When a crawler has to be dragged up a river bank with its brakes set, 30 kN of rope pull lands on this part. The rope's forged ring, 72 inside and of 16 wire, sits round it at its middle and pulls straight aft.

Datum is the vehicle's centre line. Ahead of the part runs the rear edge of a 25 thick frame plate, which can back it all along, except for a gap of 22 each side of the centre that leaves room for the ring. Two frame beams pass below; their flat tops begin at 215 each side, and it should rest on both. Hands and ropes touch it, and it lives in wet sand. Six a year.

A plain round bar suits a ring: there is no corner to notch it, and the saw is the only machine needed. It is S355, 50 in diameter and 490 long.

The length lets each end lie 30 on its frame beam, since 245 − 215 = 30. The diameter leaves 22 of room inside the ring.

The plate's edge backs the bar everywhere but across the 44 gap, so the bar bends only there: 30 kN × 44 / 4 = 330 N m. On a section modulus of 12.3 cm³ that is 27 MPa. Held at its ends alone, over about 460, the same bar would see some 280 MPa, so the weld along the plate matters more than extra diameter.

Both ends are broken by 0.4 for hands and rope, and the bar is painted.

The part in build123d (millimetres):

```python
"""Tow bar. Its z runs from its left end to its right; the vehicle's centre line crosses it at z = 245."""

from build123d import *

LOW = (Align.CENTER, Align.CENTER, Align.MIN)
edge_break = 0.4  # on cut edges that a hand meets
tow_d, tow_l = 50, 490


def cut_edges(piece):
    """Outline and windows on both faces of a plate that lies flat, or on both ends of a length along z; bolt holes lie under their heads."""
    faces = piece.faces().filter_by(Plane.XY)
    wires = [face.outer_wire() for face in faces] + [wire for face in faces for wire in face.inner_wires() if len(wire.edges()) > 1]
    return [edge for wire in wires for edge in wire.edges()]


with BuildPart() as bar:
    Cylinder(tow_d / 2, tow_l, align=LOW)
    chamfer(cut_edges(bar), edge_break)

result = bar.part
```
